A removable hood covers the computer of a small indoor research robot. 60 are needed a year.

Datum: the middle of the front step of the body's opening, at the ledge on which the hood stands; y rearward, z up.

- The opening is 146.8 mm wide and runs out through the body's tail at y = 155.
- Four fixed nibs, 4.1 mm across, stand 1.3 mm inward from the opening's side walls at y = 44 and 104, z = 4.5. They must hold the hood, and a hand must free it.
- A deck tongue, 112 mm wide and 3 mm high, enters from the front to y = 8.
- Inside stands a card stack, 96 mm wide and 90 long, centred at y = 80 and reaching z = 55.
- Two terminal strips at y = 22 to 34, within 51 mm of the middle and up to z = 8, must be reached from the front with the hood on.
- Height limit: z = 100.
- The outside is seen and must match silver bodywork.

The outside has to fit the opening and look finished, while nothing fits the inside closely. That suits ABS sheet, formed into a hollow tool to a wall of about 2.5 mm: the outer face copies the tool and the wall's scatter lies inside. The walls lean by 2.6 degrees so that the hood leaves the tool. Silver paint matches it to the bodywork.

It is 146 mm wide at the foot, which leaves 0.4 mm each side. The roof rises to 79 mm above the ledge and falls slightly rearward. Inside, about 70 mm remain over the rear corners of the cards, which need 55. The roof is crowned to a 340 mm radius for stiffness, and its front edge is rounded by 22 mm, which eases the sheet's stretch.

The front opening is routed right down to the foot, about 113 mm wide, so it passes the deck's tongue and bares the terminals. It is 54 mm high under its arch.

Four 5 mm holes take the nibs, which catch the wall by about 0.7 mm. Pressing the sides in frees them.

The model, in CadQuery:

```python
"""Hood. The brief's datum lies at (0, -22, 123) here; y runs rearward and z up, as there."""

import math
import cadquery as cq

WALL = 2.5
HOOD_X, HOOD_FRONT, HOOD_BACK, HOOD_TOP, HOOD_CROWN_R, HOOD_DRAFT = 73, -21.5, 133, 203, 340, 2.6
HOOD_BROW_R = 22
HOOD_TAIL_R = 10
HOOD_EDGE_R = 6
HOOD_FALL = 1.8
OPENING_X, OPENING_HIGH, OPENING_ARCH, OPENING_R, OPENING_BEVEL = (57, 55), 50, 4, 4, 1.5
LEDGE_Z = 123
NIB_Y = (22, 82)
NIB_Z = 127.5
NIB_HOLE = 5


def hood_solid(wall, below=0):
    """The hood's outside, or the face that lies wall inside it: its side view swung about the crown's centre."""
    lean, fall, high = math.tan(math.radians(HOOD_DRAFT)), math.tan(math.radians(HOOD_FALL)), HOOD_TOP - LEDGE_Z
    under, brow, tail = 40, HOOD_TOP - wall, HOOD_TOP - wall - fall * (HOOD_BACK - HOOD_FRONT)
    corners = [
        (HOOD_FRONT + wall - under * lean, LEDGE_Z - under),
        (HOOD_BACK - wall + under * lean, LEDGE_Z - under),
        (HOOD_BACK - wall - (tail - LEDGE_Z) * lean, tail),
        (HOOD_FRONT + wall + (brow - LEDGE_Z) * lean, brow),
    ]
    side = (
        cq.Sketch()
        .polygon(corners + corners[:1])
        .vertices(">>Y[-2]")
        .fillet(HOOD_TAIL_R - wall)
        .reset()
        .vertices(">Y")
        .fillet(HOOD_BROW_R - wall)
        .reset()
    )
    crown_z = HOOD_TOP - HOOD_CROWN_R
    foot, top = HOOD_X - wall + below * lean, HOOD_X - wall - (high + 5) * lean
    front = (
        cq.Workplane("XZ")
        .polyline([(-foot, LEDGE_Z - below), (foot, LEDGE_Z - below), (top, HOOD_TOP + 5), (-top, HOOD_TOP + 5)])
        .close()
        .extrude(2 * HOOD_BACK, both=True)
    )
    return (
        cq.Workplane("YZ")
        .placeSketch(side)
        .revolve(360, (0, crown_z), (1, crown_z))
        .intersect(front)
        .faces("<X or >X")
        .edges("not <Z")
        .fillet(HOOD_EDGE_R - wall)
    )


HOOD_FACE = cq.Plane(
    origin=(0, HOOD_FRONT, LEDGE_Z),
    xDir=(1, 0, 0),
    normal=(0, -math.cos(math.radians(HOOD_DRAFT)), math.sin(math.radians(HOOD_DRAFT))),
)


def hood_opening(out, grow=0):
    """The arched opening's outline, out from the hood's front face."""
    outline = (
        cq.Workplane(HOOD_FACE)
        .workplane(offset=out)
        .moveTo(-OPENING_X[1], OPENING_HIGH)
        .lineTo(-OPENING_X[0], -10)
        .lineTo(OPENING_X[0], -10)
        .lineTo(OPENING_X[1], OPENING_HIGH)
        .threePointArc((0, OPENING_HIGH + OPENING_ARCH), (-OPENING_X[1], OPENING_HIGH))
        .close()
        .val()
    )
    outline = outline.fillet2D(OPENING_R, cq.Workplane(obj=outline).vertices(">Z").vals())
    if grow:
        outline = outline.offset2D(grow, "intersection")[0]
    return outline


opening = cq.Workplane(HOOD_FACE).add(hood_opening(2)).toPending().extrude(-8)
bevel = (
    cq.Workplane(HOOD_FACE)
    .add(hood_opening(-OPENING_BEVEL - 0.2, -0.2))
    .add(hood_opening(0.5, OPENING_BEVEL + 0.5))
    .toPending()
    .loft(ruled=True)
)

# for the nibs on the opening's side walls
nib_holes = (
    cq.Workplane("YZ")
    .pushPoints([(y, NIB_Z) for y in NIB_Y])
    .circle(NIB_HOLE / 2)
    .extrude(1.5 * HOOD_X, both=True)
)

# Its outside lies on the tool. The wall is drawn even; as formed it is thicker at the foot and thinner in the roof's corners
result = hood_solid(0).cut(hood_solid(WALL, 1)).cut(opening).cut(bevel).cut(nib_holes)
```
